- Soft stop at the opening end of a small air cylinder's stroke.
- Datum: the flat end wall of the 20 mm bore. The wall is solid only outside 13.2 mm diameter.
- It rides on a rod neck 9.4 mm in diameter and 2 mm long, against a flat metal ring 18 mm across. The bumper must touch the wall when that ring is 2 mm from it. Under load the ring may go up to 0.6 mm further, before the taper above the rod's neck reaches the rod seal.
- Air for the return stroke enters from the side of the bore, through a 1.5 mm hole centred 1 mm from the wall. It must always find a way in.
- Load: 220 N at 7 bar, arriving at about 50 mm/s, up to 80 times a minute.
- Greased air space, 0 to 60 °C.
- 1,500 a year.

A flat ring does everything asked, so I cut it from 2 mm hard nitrile sheet with a steel-rule die, and no mould is needed. The sheet's thickness sets where the stop begins. Nitrile stands the grease and the temperature.

The outside diameter is a compromise. At 17 mm it leaves a 1.5 mm wide ring of free space to the bore, where the air comes in. It still overlaps the end wall from 13.2 to 17 mm, which is 90 mm², so 220 N presses with 2.4 MPa. Nitrile of 80 Shore A, which I take, has a modulus of about 10 MPa, so it gives by about a quarter, or 0.5 mm. At 7 bar the metal ring thus ends about 1.5 mm from the wall, just within the 0.6 mm allowed. The 9.4 mm hole matches the neck and keeps the ring centred.

The model, in CadQuery:

```python
"""Bumper. Its face on the metal ring is z = 0; the face at z = 2 meets the bore's end wall."""

import cadquery as cq

NECK_D = 9.4
BUMPER_D, BUMPER_H = 17, 2

result = (
    cq.Workplane("XY")
    .circle(BUMPER_D / 2)
    .circle(NECK_D / 2)
    .extrude(BUMPER_H)
)
```
